You are designing the rotating shell of a small direct drive. A camera gimbal has three such drives, so we need 90 a year.

Datum: the drive's axis, z = 0 on the mounting face of its fixed base. A magnet ring, 52 mm outside and 8 mm high, must sit from z = 10.5 to 18.5, concentric with the shaft, and is bonded in. Inside it stand a stator 46 mm across, with windings up to z = 20, and a bearing sleeve 24 mm across that ends at z = 22.5. Outside the base, the fixed seat rises to z = 4.5 on the pan drive, whose four arms slope on to z = 4.7 at radius 27, and to z = 1 on the other two; keep dust out of that gap as well as you can.

The shaft is 12.04 mm across, is pressed in, and has a 14 mm head that rests on z = 28. The driven link also bears on z = 28. It centres on a 32 mm diameter, 2 mm deep, and is held by four M2.5 screws at radius 11.5 that reach in 3.5 mm. Peak torque is 0.3 N m; the hung load is 30 N at worst.

Magnets and shaft must share one axis, or the air gap varies as the drive turns. So the bell is turned from 6061-T6, with both seats cut in one chucking. The boss follows in soft jaws, and the piece is anodised.

The magnet seat is 52.05 mm, which leaves a thin film for glue. A shoulder at z = 18.5 sets the ring's height. With an outside diameter of 54 mm, the wall round the magnets is 1 mm.

The skirt runs down to z = 5, half a millimetre above the pan drive's seat and 0.3 mm above its four arms. That narrow gap makes a simple labyrinth against dust; on the other two drives the gap is 4 mm and keeps out less.

The roof's underside is at z = 24, clear of the bearing sleeve by 1.5 mm. It is 1.5 mm thick outside and 4 mm thick in the 32 mm boss. The boss takes the whole 3.5 mm of screw, and gives the 12.00 mm shaft seat its length. At peak torque each screw sees 0.3 / 0.0115 / 4 = 6.5 N sideways.

CAD program (build123d, mm):

```python
"""Drive bell."""

import math
from build123d import *

DRIVE_D = 54
DRIVE_L = 28
MAGNET_D = 52
MAGNET_Z = 10.5
MAGNET_H = 8
SKIRT_Z, BELL_ROOF, BELL_TOP, BELL_BOSS = 5, 24, 25.5, 32
SHAFT_SEAT = 12
BELL_BOLT_R = 11.5
CENTRE = [(0, 0)]


def polar(r, angle):
    return r * math.cos(math.radians(angle)), r * math.sin(math.radians(angle))


def ring(r, count, start=0):
    return [polar(r, start + 360 * k / count) for k in range(count)]


def corner_ways(points):
    """Each corner of an anticlockwise outline with its radius, its way in and its way out."""
    spots = [Vector(*p[:2]) for p in points]
    for k, p in enumerate(spots):
        yield p, (*points[k], 0)[2], (p - spots[k - 1]).normalized(), (spots[(k + 1) % len(spots)] - p).normalized()


def rim(points):
    """The wire through corners (x, y, radius)."""
    bends = []
    for p, r, a, b in corner_ways(points):
        leg = r * math.tan(math.radians(a.get_angle(b)) / 2)
        bends.append((p - a * leg, a, p + b * leg))
    edges = []
    for (start, way, end), (following, _, _) in zip(bends, bends[1:] + bends[:1]):
        if start != end:
            edges.append(Edge.make_tangent_arc(start, way, end))
        edges.append(Edge.make_line(end, following))
    return Wire(edges)


def barrel(d, z0, z1, at=CENTRE, on=Plane.XY, mode=Mode.ADD):
    with Locations(*[on.location * Pos(x, y, (z0 + z1) / 2) for x, y in at]):
        Cylinder(d / 2, abs(z1 - z0), mode=mode)


def bore(d, z0, z1, at=CENTRE, on=Plane.XY):
    barrel(d, z0, z1, at, on, Mode.SUBTRACT)


def turned(profile, mode=Mode.ADD):
    """A body of revolution about z from corners (radius, z)."""
    revolve(Plane.XZ * Face(rim(profile)), Axis.Z, mode=mode)


def lathe_profile(outside, inside):
    """A ring's section from its outside and its bore, both (diameter, z) with z rising."""
    return [(d / 2, z) for d, z in outside + inside[::-1]]


BELL_BOLTS = ring(BELL_BOLT_R, 4, 45)
MAGNET_SEAT = MAGNET_D + 0.05
MAGNET_TOP, MAGNET_STOP = MAGNET_Z + MAGNET_H, MAGNET_D - 1.5
BELL_OUTSIDE = [(DRIVE_D, SKIRT_Z), (DRIVE_D, BELL_TOP), (BELL_BOSS, BELL_TOP), (BELL_BOSS, DRIVE_L - 0.4), (BELL_BOSS - 0.8, DRIVE_L)]
BELL_INSIDE = [(MAGNET_SEAT + 0.6, SKIRT_Z), (MAGNET_SEAT, SKIRT_Z + 0.3), (MAGNET_SEAT, MAGNET_TOP), (MAGNET_STOP, MAGNET_TOP), (MAGNET_STOP, BELL_ROOF), (SHAFT_SEAT, BELL_ROOF), (SHAFT_SEAT, DRIVE_L)]

with BuildPart() as bell:
    turned(lathe_profile(BELL_OUTSIDE, BELL_INSIDE))
    bore(2.5, BELL_ROOF, DRIVE_L, BELL_BOLTS)

result = bell.part
```
